The outer end of a solenoid's pressure tube needs closing, with a hand-override pin passing through. Distances run outward from the tube's end.

- Tube: mild steel, 32 mm outside and 23 inside, closed for good. The oil inside reaches 210 bar.
- Override pin: a 5.45 mm stem with a head 12 mm across and 2 thick. At rest the head lies between -4 and -2 mm, and must be stopped there against the oil. The pin goes in from the tube side with a 3.8 x 1 O-ring, which works between 6.5 and 15.4 mm.
- A button on the pin, 29 mm across, has its inner face at 25.8 mm. It must stop after 7.5 mm of travel.
- The coil, of 32.3 mm bore, ends at 2.3 mm. A 31.5 x 2 O-ring beyond it seals on this part up to 4.1 mm.
- A plastic nut, threaded M32 x 1.5 from 5.1 to 24.3 mm, clamps the coil.
- 100,000 a year.

Oil pushes on the plug with 21 x π/4 x 23² = 8.7 kN. A weld through the whole tube wall covers 389 mm², so it carries about 22 N/mm² on average. S235 welds readily to the tube, and every surface is round, so the plug is turned from bar.

- **Weld end:** a 22.95 mm spigot, 4 mm long, centres the plug in the tube. Behind it a 1 mm bevel forms half of the weld's V. The weld is dressed flush, because the coil slides over it with only 0.15 mm to spare all round.
- **Outside:** 32 mm plain as far as 4.3 mm, which gives the coil's O-ring a smooth seat. A 29.7 mm relief, below the thread's root, lets the threading tool run out. Then come 11 mm of M32 x 1.5.
- **Override:** a recess 13 mm across and 2 deep takes the pin's head, and its floor is the stop. The 5.5 mm bore opens to 6.7 mm at the recess, wider than the O-ring's free 5.8 mm, so the ring enters uncut.
- **Length:** the outer face lies at 18.3 mm, where it stops the button after 7.5 mm.

The part in FreeCAD (millimetres):

```python
"""End plug. z runs outward from the spigot's inner end, which lies 4 mm inside the tube's end."""

import math

import FreeCAD as App
import Part
from FreeCAD import Vector

GLAND_LEAD = 0.6
STROKE = 3.5
BREAK = 0.5
LEAD_IN = 0.3
PLAY = 0.05
CAN_L = 73.5
NUT_L = 28.5
TUBE_D, TUBE_BORE = 32, 23  # the end plug is threaded M32 x 1.5
POLE_Z = 26
SHIM_T = 0.2
ARMATURE_L = 33.5
FREE_TRAVEL = STROKE + 0.5  # behind the armature
OVERRIDE_TRAVEL = FREE_TRAVEL + STROKE
PLUG_SPIGOT, WELD_BEVEL, WELD_ROOT_D = 4, 1, TUBE_BORE + 1.5  # a narrow V through the wall, its root fused into the spigot
PLUG_THREAD_L, RELIEF_D, RELIEF_W = 11, 29.7, 3
STEM_D = 5.5
HEAD_T = 2
HEAD_ROOM = 13
BUTTON_T = 5
ARMATURE_Z = POLE_Z + STROKE + SHIM_T
PLUG_Z = ARMATURE_Z + ARMATURE_L + FREE_TRAVEL
BUTTON_Z = CAN_L + NUT_L - BUTTON_T
PLUG_L = BUTTON_Z - OVERRIDE_TRAVEL - PLUG_Z


def turned(*profile):
    """Revolves a closed profile of (diameter, z) about the z axis."""
    points = [Vector(d / 2, 0, z) for d, z in profile]
    face = Part.Face(Part.makePolygon(points + points[:1]))
    return face.revolve(Vector(0, 0, 0), Vector(0, 0, 1), 360)


relief = PLUG_L - PLUG_THREAD_L - RELIEF_W
spigot_d = TUBE_BORE - PLAY
plug = turned(
    # spigot, with its lead-in
    (HEAD_ROOM, 0),
    (spigot_d - 2 * LEAD_IN, 0),
    (spigot_d, LEAD_IN),
    (spigot_d, PLUG_SPIGOT),
    # weld bevel
    (WELD_ROOT_D, PLUG_SPIGOT),
    (TUBE_D, PLUG_SPIGOT + WELD_BEVEL),
    # thread relief
    (TUBE_D, relief),
    (RELIEF_D, relief),
    (RELIEF_D, relief + RELIEF_W),
    (TUBE_D, relief + RELIEF_W),
    # threaded end
    (TUBE_D, PLUG_L - 2 * BREAK),
    (TUBE_D - 4 * BREAK, PLUG_L),
    # stem bore, countersunk 60 degrees from the head room
    (STEM_D, PLUG_L),
    (STEM_D, HEAD_T + GLAND_LEAD / math.tan(math.radians(30))),
    (STEM_D + 2 * GLAND_LEAD, HEAD_T),
    (HEAD_ROOM, HEAD_T),
)

result = plug
Part.show(result)
```
